This gear turns the driven axle of a pupil-built solar car, and also keeps that axle in place sideways.

Interfaces, measured along the axle from the middle rail's face:
- The next rail's face is at 16 mm. The rails' holes, with lead-ins, are 5.1 mm wide at the first face and 4.7 mm at the second.
- Axle: 4 mm steel, with a notch 3 mm long centred at 10.8 mm, its floor 1.7 mm from the axis.
- Driving gear: nylon, 18 teeth, module 0.5, 20°, axis 14.5 mm away, teeth always present from 4.1 to 9.0 mm.
- A 21.7 mm ring on that same axis turns between 0.5 and 4.1 mm and must be cleared.

It takes 0.05 N m when the car is shoved, and 45 N endways when a wheel is pushed. Pupils must be able to remove it. 3,000 are needed a year.

Centres of 14.5 mm at module 0.5 give 58 teeth in all, so this gear has 40. It is moulded in acetal, with teeth 3 mm wide from 5.5 to 8.5 mm.

To hold the axle sideways, sleeves on both sides bring the length to 15.4 mm in the 16 mm bay. With 0.3 mm of travel each way the teeth stay within the driving gear's. The sleeve beside the large ring is 6.2 mm across: 14.5 - 10.85 - 3.1 = 0.55 mm clear. Its end bears on a ring of about 8 mm², so 45 N gives under 6 MPa.

An M2 set screw reaches the axle's notch. The hub there is 12.2 mm across, which gives the thread about 4 mm of acetal. Its hold under 0.05 N m is to be tested.

A loose bore would let the mesh wander, so it is moulded at 3.7 mm and reamed to 4.03, with a lead-in at both ends. The roots are 1.35 modules deep, to leave room for the nylon to swell.

CAD program (CadQuery, mm):

```python
"""Axle gear."""

from math import acos, cos, pi, radians, sin, tan
import cadquery as cq

STRIP_T = 3
DRAFT, LEAD_IN = 1, 0.3  # on moulded pieces, and at the mouths of bores
SPACER_L = 16
MODULE, PRESSURE_ANGLE, BACKLASH, ROOT_R = 0.5, 20, 0.1, 0.2
DEDENDUM = 1.35  # in modules: the tips stay clear of the round roots when the nylon gear has swollen
AXLE_TEETH = 40
GEAR_W = 3
SLEEVE_D = 6.2
GEAR_FLOAT = 0.6
GEAR_Y, GEAR_L = 7, SPACER_L - GEAR_FLOAT
NOSE_L = GEAR_Y - STRIP_T / 2 - GEAR_FLOAT / 2  # the axle gear's sleeve toward the middle rail
GEAR_BORE, CORE_PIN_D, CORE_PIN_L = 4.03, 3.7, 13.5  # reamed; moulded blind, and fed through the closed end
GEAR_HUB_D, GEAR_HUB_L, HUB_FILLET = 12.2, 4.5, 0.7
SET_SCREW_D = 2
SET_SCREW_Z = GEAR_W + 2.3


def spur(teeth, width, shift=0.0, backlash=0.0):
    """An involute spur gear with round roots, and a tooth on +x."""
    alpha, pitch = radians(PRESSURE_ANGLE), MODULE * teeth / 2
    base, tip, root = pitch * cos(alpha), pitch + MODULE * (1 + shift), pitch - MODULE * (DEDENDUM - shift)
    space = MODULE * (pi / 2 - 2 * shift * tan(alpha)) + backlash
    start, end = max(base, root + ROOT_R), tip + MODULE / 10

    def flank(r, side):
        roll = acos(base / r)
        angle = space / (2 * pitch) - tan(alpha) + alpha + tan(roll) - roll
        return (r * cos(angle), side * r * sin(angle))

    right, left = (
        [flank(start + (end - start) * share, side) for share in (0, 0.15, 0.4, 0.7, 1)] for side in (-1, 1)
    )
    gap = (
        cq.Workplane()
        .spline(right)
        .threePointArc((end, 0), left[-1])
        .spline(left[::-1])
        .threePointArc((root, 0), right[0])
        .close()
        .extrude(width)
    )
    gaps = cq.Workplane().polarArray(0, 0, 360, teeth).eachpoint(gap.val())
    gear = cq.Workplane().circle(tip).extrude(width).cut(gaps)
    return gear.rotate((0, 0, 0), (0, 0, 1), 180 / teeth)


def drafted(d, height):
    """Radii and height of a cone that stands on the diameter d."""
    return d / 2, d / 2 - height * tan(radians(DRAFT)), height


def axle_gear_blank():
    """As moulded, before the bore is reamed and the hub tapped. z = 0 is the teeth's face toward the middle rail."""
    hub = cq.Solid.makeCone(*drafted(GEAR_HUB_D, GEAR_HUB_L), pnt=cq.Vector(0, 0, GEAR_W))
    sleeve = cq.Solid.makeCone(
        *drafted(SLEEVE_D, GEAR_L - NOSE_L - GEAR_W - GEAR_HUB_L), pnt=cq.Vector(0, 0, GEAR_W + GEAR_HUB_L)
    )
    nose = cq.Solid.makeCone(*drafted(SLEEVE_D, NOSE_L), dir=cq.Vector(0, 0, -1))
    mouth = cq.Vector(0, 0, -NOSE_L)
    core_pin = cq.Solid.makeCone(*drafted(CORE_PIN_D, CORE_PIN_L), pnt=mouth)
    lead_in = cq.Solid.makeCone(GEAR_BORE / 2 + LEAD_IN, GEAR_BORE / 2 - LEAD_IN, 2 * LEAD_IN, pnt=mouth)

    def is_foot(edge):
        return edge.geomType() == "CIRCLE" and any(
            abs(2 * edge.radius() - d) < 0.01 for d in (GEAR_HUB_D, SLEEVE_D)
        )

    return (
        spur(AXLE_TEETH, GEAR_W, backlash=BACKLASH)
        .union(hub)
        .union(sleeve)
        .union(nose)
        .edges()
        .filter(is_foot)
        .fillet(HUB_FILLET)
        .cut(core_pin)
        .cut(lead_in)
    )


set_screw = cq.Workplane("XZ").center(0, SET_SCREW_Z).circle(SET_SCREW_D / 2).extrude(-GEAR_HUB_D)

result = (
    axle_gear_blank()
    .faces(">Z")
    .workplane(origin=(0, 0, 0))
    .cskHole(GEAR_BORE, GEAR_BORE + 2 * LEAD_IN, 90)
    .cut(set_screw)
)
```
